- Turning output of a hollow robot joint: it joins the gear's cup to the next link.
- Datum: the front face of the bearing, z = 0. The gear lies toward -z.
- Bearing: inner ring 40 bore, 10 wide, up to 0.075 narrower. It must be held without play.
- Behind the ring, centred by this part: a steel disc, a 0.15 shim, the cup's boss and a washer ring, all with bores of 16 to 16.2, down to z = -18.8. Another 0.15 shim, 32 across with a bore of 16, lies inside the ring, between this part and the disc.
- A rubber seal lip runs on a diameter of 48, between z = 1 and 5.
- The next link has a 48 seat and meets a 0.15 shim at z = 7.5.
- Eight M3 on a 24 circle clamp the whole stack. On the same circle, at 0° and 180°, two 3 mm pins face the gear and two dowels face the link.
- A steel tube, 12 outside and 10 inside, is bonded in; cables twist inside it.
- Peak torque 82 N m. 90 pieces a year.

One turned piece keeps the bearing seat, the link's pilot and the gear's pilot on one axis. I choose 7075-T6, hard anodised, so that the seal lip doesn't wear a groove in it.

The flange is 47.96 across and 7.5 high. It gives the seal its track and centres the link. The 40 mm seat is drawn to end 0.16 short of the bearing's width. With the 0.15 shim that leaves a nip of 0.01, so the screws grip the ring before they close the stack. Since rings vary, each hub is faced to its own measured ring.

A spigot of 15.96 runs back to z = -18.6, through disc and boss into the washer. The tube sits in a 12.05 bore up to z = 3.5. Above it the opening is 11 wide with a 1.5 chamfer, over which the cables can bend.

The screws pass through 3.4 holes into the link, and both pairs of pins are pressed into 2.98 holes.

The part in CadQuery (millimetres):

```python
"""Medium hub."""

import cadquery as cq

PLAY = 0.04
BOND = 0.05
INNER_NIP = 0.01  # an inner ring's seat is faced to suit the measured ring: with its shim it is this much shorter, within 0.01
SHIM = 0.15  # diamond-coated friction shims lie between all faces that pass on a flexspline's torque
LEAD = 0.5  # lead-in chamfer
CLEAR = {2: 2.4, 2.5: 2.9, 3: 3.4, 4: 4.5, 5: 5.5, 6: 6.6}
DOWEL = 3
DOWEL_L = 10
GEAR_PIN_L = 16
PIN_FIT = 0.02  # a pin's hole is this much smaller where it is pressed in, and larger where it slides
DOWEL_SEAT = DOWEL - PIN_FIT
DISC_T = 3
RING_PILOT = 1.3  # the hub's spigot and pins reach this far into the boss ring
TUBE_D, TUBE_BORE = 12, 10
LINK_BOLTS = 8
HALF_STEP = 180 / LINK_BOLTS

# J3 to J5, strain wave size 20
# z = 0 is the output bearing's front face, and the motor lies below it.
bearing_d, bearing_b = 40, 10
teeth_d = 50.8
boss_bore, boss_pcd, boss_m = 16, 24, 3
hub_d, hub_h, hub_top, tube_top = 48, 7.5, 7.5, 3.5
boss_t = round(0.084 * teeth_d, 1)
z_boss = -bearing_b - DISC_T
z_pin = z_boss - boss_t - RING_PILOT
HUB_MOUTH = 1.5


def outline(*corners):
    """Half section as (radius, z), from corners (diameter, z) or (diameter, z, chamfer)."""
    points, out = [cq.Vector(c[0] / 2, c[1], 0) for c in corners], []
    for k, corner in enumerate(corners):
        here = points[k]
        ends = [here + (points[j % len(points)] - here).normalized() * corner[2] for j in (k - 1, k + 1)] if len(corner) > 2 else [here]
        out += [(round(p.x, 4), round(p.y, 4)) for p in ends]
    return out


def under(z):
    return cq.Plane(origin=(0, 0, z), xDir=(1, 0, 0), normal=(0, 0, -1))


mouth, seat = TUBE_BORE + 1, SHIM + INNER_NIP - bearing_b
hub_profile = outline(
    (TUBE_D + BOND, z_pin, 0.3), (boss_bore - PLAY, z_pin, 0.3), (boss_bore - PLAY, seat), (bearing_d, seat, LEAD), (bearing_d, 0),
    (hub_d - PLAY, 0, 0.8), (hub_d - PLAY, hub_h, LEAD), (mouth, hub_top, HUB_MOUTH), (mouth, tube_top), (TUBE_D + BOND, tube_top))

result = (
    cq.Workplane("XZ")
    .polyline(hub_profile).close()
    .revolve(360, (0, 0, 0), (0, 1, 0))
    .copyWorkplane(cq.Workplane("XY", origin=(0, 0, hub_top)))
    .polarArray(boss_pcd / 2, HALF_STEP, 360, LINK_BOLTS)
    .hole(CLEAR[boss_m], hub_top + bearing_b)
    # two pins clock the flexspline
    .copyWorkplane(cq.Workplane(under(-bearing_b)))
    .polarArray(boss_pcd / 2, 0, 360, 2)
    .hole(DOWEL_SEAT, bearing_b + z_pin + GEAR_PIN_L)
    # and two dowels the next link
    .copyWorkplane(cq.Workplane("XY", origin=(0, 0, hub_h)))
    .polarArray(boss_pcd / 2, 0, 360, 2)
    .hole(DOWEL_SEAT, DOWEL_L / 2)
)
```
